A toy's lifting gearbox needs protection against children who force the mechanism. This piece is the driven half of its slipping clutch.

The driving half is a nylon gear that turns freely on the shaft. Take its front face as zero. Six dogs stand 0.7 mm out of it, between radii of 3.6 and 7.2 mm. They widen from 2.6 to 4.0 mm outward, and their flanks lean 55 degrees off the axis. A spring pushes the gear forward with 18 N, rising to 23 N as the dogs ride out. Slip comes at up to 0.18 N m.

From zero onward the steel shaft is a hexagon, 3.0 mm across flats, behind a round shoulder of 3.5 mm. A crank hub, 6 mm across, sits on the same hexagon and ends at 6.5 mm. A neighbouring pinion leaves a radius of 8.5 mm. The piece must not move along the shaft. Quantity: 200,000 a year.

The slip torque depends on friction between the dogs, so the disc is acetal against the gear's nylon, with smooth moulded flanks.

Six pockets match the dogs, with 0.04 mm of room all round. The disc is 15.8 mm across, inside the 8.5 mm radius, and 2.2 mm thick. About 1.5 mm stays solid behind the pockets to take the spring's thrust.

A disc that thin would hold poorly on a 3 mm hexagon at 0.18 N m. A hub of 7 mm therefore carries on to 6.5 mm, and the hexagonal hole runs through the full length. It is 2.93 mm across flats for a press fit.

The same hub fixes the disc lengthwise. Its front lies on the shaft's shoulder, and its end meets the crank's hub, which holds it there against the spring. No clip or screw is needed.

CAD program (OpenSCAD, mm):

```openscad
// Clutch disc. Pressed up to the shaft's shoulder, which sets the spring. The gear's front face, the brief's zero, lies at z = 1.2.

$fn = 96;
eps = 0.01;

HEX_PRESS = 2.93;

LIFT_HUB = 7.7;
CLUTCH_X = 1.2;
JOURNAL = 6.0;
DISC_D = 15.8;
DISC_HIGH = 2.2;
HUB_DRAFT = 0.6;

DOGS = 6;
DOG_HIGH = 0.7;
DOG_RAMP = 1.0;
DOG = [[3.6, -1.3], [7.2, -2.0], [7.2, 2.0], [3.6, 1.3]];  // the flanks lie 55 degrees off the axis

// radius to the corners of a hexagon, from its width across flats
function hexagon(across) = across / sqrt(3);

module hub() {
    step = CLUTCH_X + DISC_HIGH;
    disc_r = DISC_D / 2;
    hub_r = (JOURNAL + 1) / 2;
    rotate_extrude()
        polygon([
            [0, CLUTCH_X],
            [disc_r, CLUTCH_X],
            [disc_r - DISC_HIGH * tan(HUB_DRAFT), step],
            [hub_r, step],
            [hub_r - (LIFT_HUB - step) * tan(HUB_DRAFT), LIFT_HUB],
            [0, LIFT_HUB]
        ]);
}

// For a hexagon of the crank shaft.
module hex_hole(mouth, end) {
    lead = 0.4;
    translate([0, 0, mouth - eps]) {
        cylinder(h = end - mouth + 2 * eps, r = hexagon(HEX_PRESS), $fn = 6);
        cylinder(h = lead + eps, r1 = hexagon(HEX_PRESS + lead + eps), r2 = hexagon(HEX_PRESS), $fn = 6);
    }
}

module dogs(grow) {
    for (k = [0 : DOGS - 1])
        rotate([0, 0, 360 * k / DOGS])
            hull() {
                translate([0, 0, CLUTCH_X - eps])
                    linear_extrude(eps)
                        offset(delta = grow)
                            polygon(DOG);
                translate([0, 0, CLUTCH_X + DOG_HIGH + grow - eps])
                    linear_extrude(eps)
                        offset(delta = grow - DOG_RAMP)
                            polygon(DOG);
            }
}

difference() {
    hub();
    dogs(0.04);
    hex_hole(CLUTCH_X, LIFT_HUB);
}
```
